Carries a steered front wheel on its bearing.
- Datum: inner face of the knuckle plate, on the wheel's axis; outward is positive.
- Knuckle plate: steel, 12 mm thick, with a 34 mm hole.
- Bearing: 30 bore, 32 wide, its inner ring from 24 to 56 mm. The ring is 43 across, and its inner corner is relieved by 2.5.
- A retaining clip with a 50 mm opening surrounds the axle just inboard of the bearing.
- The inner ring is clamped from outside by a 6 mm washer with a 17 mm hole.
- Load: kerb blow of 3.9 kN sideways at the tyre's foot, 245 mm below the axis, with 1.9 kN upward at the same point, 40 mm out from datum.
- Wet; 240 a year.

The kerb blow decides the material: 3.87 kN x 245 mm is about 949 N m, the upward load can add 30, and a 30 mm shaft has 2651 mm³, so it sees up to 369 MPa where it meets the shoulder. Mild steel would bend. I turn it from 42CrMo4 and round that corner with a 2 mm fillet, which the bearing's 2.5 relief clears.

A 33.8 mm spigot fills the plate's hole and is welded there, with preheat because this steel hardens beside a weld. From the plate to the bearing the shaft is 40 mm: a firm shoulder for the inner ring that still passes the clip.

The 30 mm seat stops at 55.5, half a millimetre short of the ring's outer face, so the washer clamps the ring and not the shaft. Beyond it an M16 end, 27.5 mm long, takes washer and locknut.

The model, in build123d:

```python
"""Stub axle."""

from build123d import *

KNUCKLE_T = 12
KNUCKLE_X = 398
BEARING_BORE = 30
BEARING_W = 32
BEARING_X = 422
SPIGOT_D = 34
STUB_SEAT, STUB_END = BEARING_X - KNUCKLE_X, BEARING_X + BEARING_W - KNUCKLE_X
STUB_PROFILE = [(0, 0), (SPIGOT_D / 2 - 1, 0), (SPIGOT_D / 2 - 0.1, 0.9), (SPIGOT_D / 2 - 0.1, KNUCKLE_T), (20, KNUCKLE_T), (20, STUB_SEAT), (BEARING_BORE / 2, STUB_SEAT, 2), (BEARING_BORE / 2, STUB_END - 1.5),
                (BEARING_BORE / 2 - 1, STUB_END - 0.5), (8, STUB_END - 0.5), (8, STUB_END + 26), (7, STUB_END + 27), (0, STUB_END + 27)]


def outline(points, radius=0):
    """A polygon with round corners; a third number gives a corner its own radius."""
    with BuildSketch() as sketch:
        Polygon(*[p[:2] for p in points], align=None)
        for p in points:
            if r := p[2] if len(p) > 2 else radius:
                fillet(sketch.vertices().sort_by_distance(p[:2])[0], r)
    face = sketch.face()
    return face if face.normal_at().Z > 0 else -face


profile = STUB_PROFILE

with BuildPart() as part:
    revolve(Plane.XZ * outline(profile), axis=Axis.Z)

result = part.part
```
